This piece holds the lamp and the circuit board of an optical encoder on the back of a motor. Datum: the motor's rear face and shaft axis, seen from behind; heights are from that face.

- Motor: register 21 mm across and 1.5 mm high; M2.5 threads at radius 23.8 mm, at 90°, 210° and 320°.
- Code disc: 36 mm across, 7 to 8 mm high, turning at 6,000 rpm; its hub is 20 mm across.
- Lamp: 4.7 mm across, 4.5 mm long, at (-15.3, 0), shining away from the motor; its leads go outwards.
- Board: underside 12 mm high, 1.6 mm thick. Screws of 2.2 mm at radius 22.6 mm, at 30°, 150° and 270°; 2 mm locating holes at radius 21.8 mm, at 65° and 230°.
- The board's sensor may stand 0.3 mm off its track.
- Keep stray light off the disc. A closed black cover goes over the whole encoder.
- Room: 55 mm across; about 100 °C. 50,000 a year.

Sensor and disc must keep their places at 100 °C, so the carrier is moulded in PPS-GF40, which takes up hardly any water and creeps little. Everything stands up from a 2 mm base, so a plain two-plate mould is enough.

The bore is 21.1 mm on the 21 mm register, and two 1.9 mm pegs enter the board's 2 mm holes. Each fit allows 0.05 mm to a side, together well inside 0.3 mm. The pegs' posts stop 0.3 mm below the board, so it rests only on three pillars 12 mm high. These have blind holes for the screws and are cored from below against sink marks.

A ring 9.5 mm high surrounds the disc with about 1 mm to spare and shades it from the side. It can't keep all light out by itself, since 2.5 mm stay open between ring and board, and so does the slot for the lamp's leads: outside light is kept out by the black cover. The lamp sits in a round socket that rises 3.5 mm from the base, to a height of 5.5 mm. A 3 mm slot through socket and ring lets its leads out.

The part in CadQuery (millimetres):

```python
"""Encoder carrier."""

import math
import cadquery as cq

LEAD_IN = 0.4  # chamfer of seats and spigots
MOULDED_PLAY, OPTICS_PLAY = 0.25, 0.1  # where a moulding is located, and where it carries the encoder's read head
REGISTER_D = 21
CARRIER_D, CARRIER_T, SHIELD_ID, SHIELD_T, SHIELD_H = 54, 2, 38, 1.5, 9.5
CARRIER_SCREW_R, CARRIER_SCREW_ANGLES = 23.8, (90, 210, 320)  # uneven, so that the carrier fits one way only
PILLAR_D, PILLAR_R, PILLAR_ANGLE, PILLAR_H = 5.4, 22.6, 30, 12
BOARD_PEG_D, BOARD_PEG_R, BOARD_PEG_ANGLES = 2, 21.8, (65, 230)  # they locate the board, one way only
OPTICS_AT, LED_D, LED_H, LED_SLOT = (-15.3, 0), 4.7, 4.5, 3
BOARD_T = 1.6
DRAFT = 1
BOARD_TOP = PILLAR_H + BOARD_T


def polar(radius, angle):
    return radius * math.cos(math.radians(angle)), radius * math.sin(math.radians(angle))


def lean(height, angle):
    return height * math.tan(math.radians(angle))


def cones(points, z, bottom, top, height):
    """Upright cones that stand at height z, with their bottom and top radius."""
    cone = cq.Solid.makeCone(bottom, top, height)
    return cq.Workplane("XY", origin=(0, 0, z)).pushPoints(points).eachpoint(lambda loc: cone.moved(loc), True)


CARRIER_SCREWS = [polar(CARRIER_SCREW_R, angle) for angle in CARRIER_SCREW_ANGLES]
BOARD_PEGS = [polar(BOARD_PEG_R, angle) for angle in BOARD_PEG_ANGLES]
PILLARS = [polar(PILLAR_R, PILLAR_ANGLE + 120 * k) for k in range(3)]

carrier = (
    cq.Workplane("XY")
    .circle(CARRIER_D / 2)
    .circle((REGISTER_D + OPTICS_PLAY) / 2)
    .pushPoints(CARRIER_SCREWS)
    .circle(2.9 / 2)
    .extrude(CARRIER_T)
    .faces("<Z")
    .edges(cq.selectors.RadiusNthSelector(-2))
    .chamfer(LEAD_IN)
)

# the light shield round the disc
slant = lean(SHIELD_H - CARRIER_T, DRAFT)
shield = (
    cq.Workplane("XZ")
    .polyline([
        (SHIELD_ID / 2 - slant, CARRIER_T),
        (SHIELD_ID / 2 + SHIELD_T + slant, CARRIER_T),
        (SHIELD_ID / 2 + SHIELD_T, SHIELD_H),
        (SHIELD_ID / 2, SHIELD_H),
    ])
    .close()
    .revolve(360, (0, 0, 0), (0, 1, 0))
)

pillar_h = PILLAR_H - CARRIER_T
carrier = (
    carrier.union(shield)
    .union(cones(PILLARS, CARRIER_T, PILLAR_D / 2 + lean(pillar_h, DRAFT), PILLAR_D / 2, pillar_h))
    .cut(cones(PILLARS, PILLAR_H - 6, 0.85, 0.95, 6))
    .cut(cones(PILLARS, 0, 1.4, 1.3, PILLAR_H - 7.5))
)

peg, post = (BOARD_PEG_D - OPTICS_PLAY) / 2, PILLAR_H - CARRIER_T - 0.3
pegs = (
    cq.Workplane("XY", origin=(0, 0, CARRIER_T))
    .pushPoints(BOARD_PEGS)
    .circle(peg)
    .extrude(BOARD_TOP - CARRIER_T)
)
carrier = (
    carrier.union(cones(BOARD_PEGS, CARRIER_T, peg + 0.6 + lean(post, DRAFT), peg + 0.6, post))
    .union(pegs)
    .faces(">Z")
    .edges()
    .chamfer(0.3)
)

# the LED's socket
socket_r = (LED_D + MOULDED_PLAY) / 2
carrier = (
    carrier.union(cones([OPTICS_AT], CARRIER_T, LED_D / 2 + 1.8, LED_D / 2 + 1.7, LED_H - 1))
    .cut(cones([OPTICS_AT], CARRIER_T, socket_r - 0.05, socket_r, LED_H - 1))
)

# the way out for its leads
leads = (
    cq.Workplane("XY", origin=(OPTICS_AT[0] - 8 / 2, OPTICS_AT[1], CARRIER_T))
    .rect(8, LED_SLOT)
    .extrude(SHIELD_H, taper=-DRAFT)
)

result = carrier.cut(leads)
```
